A wheel drive hangs under each corner of a robot base's deck, and this part joins the two; 900 are needed a year, for dry indoor use. From the drive's axis, the deck's underside is 27 mm up and the floor 30 mm down, with 8 mm to be kept clear; the drive's flat face is 36 mm across, with a 22 mm pilot 3 mm high and four M3 holes on a 31 mm circle at top, bottom and sides, while the deck has holes for M4 screws 30 mm apart, in rows 13 and 33 mm in from its edge, which stands 2.5 mm outside that face. The wheel pushes up with 96 N at 34.5 mm outside the drive's face and sideways with 44 N, the 0.4 kg drive has its centre of mass about 50 mm inside it, and a hub turns from 5.5 mm outside the face.

A plate across the drive's face and a foot under the deck do the job with one bend. Stainless 304, 2.5 mm thick, is laser-cut, bent on a brake with a 2.5 mm inside radius and polished, so it needs no paint.

The upright is 40 mm wide and ends in a 20 mm radius round the axis, which leaves 10 mm above the floor. Its 22.3 mm bore locates the pilot.

The wheel's 96 N at 33 mm from the plate's middle, plus the drive's weight, make 3.4 N·m. At the top screw hole 36.6 mm of width is left, so the stress is 3,400 / (36.6 × 2.5² / 6) = 89 MPa, less than half the yield strength. Aluminium would need about 3.5 mm to be as stiff.

The foot is 42 mm long from the outer face, 9 mm past the inner pair of M4 holes.

CAD program (build123d, mm):

```python
"""Bracket. The gearbox bears on z = 0; the foot lies against the deck at y = AXIS_DROP."""

from build123d import *

CLEARANCE = {2.5: 2.7, 3: 3.4, 4: 4.5}
DECK_SHORT = 40
BOLT_ROWS = (13, 33)  # from the short edge
BOLT_SPAN = 30
BRACKET_T = 2.5
BRACKET_W = DECK_SHORT
BRACKET_BEND_R = 2.5
BRACKET_FOOT_L = 42
BRACKET_FOOT_R = 3
AXIS_DROP = 27  # underside of the lower deck to the wheel's axis
PILOT_D = 22
BRACKET_BORE_D = PILOT_D + 0.3  # passes the drive's pilot
FACE_SCREWS, FACE_CIRCLE_D = 4, 31

outer_r, foot_end = BRACKET_BEND_R + BRACKET_T, BRACKET_T - BRACKET_FOOT_L
bend_y, under = AXIS_DROP - outer_r, AXIS_DROP - BRACKET_T
with BuildPart() as bracket:
    with BuildSketch():
        Circle(BRACKET_W / 2)
        Rectangle(BRACKET_W, bend_y, align=(Align.CENTER, Align.MIN))
        Circle(BRACKET_BORE_D / 2, mode=Mode.SUBTRACT)
        with PolarLocations(FACE_CIRCLE_D / 2, FACE_SCREWS):
            Circle(CLEARANCE[3] / 2, mode=Mode.SUBTRACT)
    extrude(amount=BRACKET_T)
    with BuildSketch(Plane.XZ.offset(-bend_y)):
        Rectangle(BRACKET_W, BRACKET_T, align=(Align.CENTER, Align.MIN))
    revolve(axis=Axis((0, bend_y, -BRACKET_BEND_R), (-1, 0, 0)), revolution_arc=90)
    with BuildSketch(Plane.XZ.offset(-under)) as foot:
        with Locations((0, foot_end)):
            Rectangle(BRACKET_W, BRACKET_FOOT_L - outer_r, align=(Align.CENTER, Align.MIN))
        fillet(foot.vertices().group_by(Axis.Y)[0], BRACKET_FOOT_R)
        with Locations(*[(side * BOLT_SPAN / 2, BRACKET_T - row) for row in BOLT_ROWS for side in (-1, 1)]):
            Circle(CLEARANCE[4] / 2, mode=Mode.SUBTRACT)
    extrude(amount=-BRACKET_T)

result = bracket.part
```
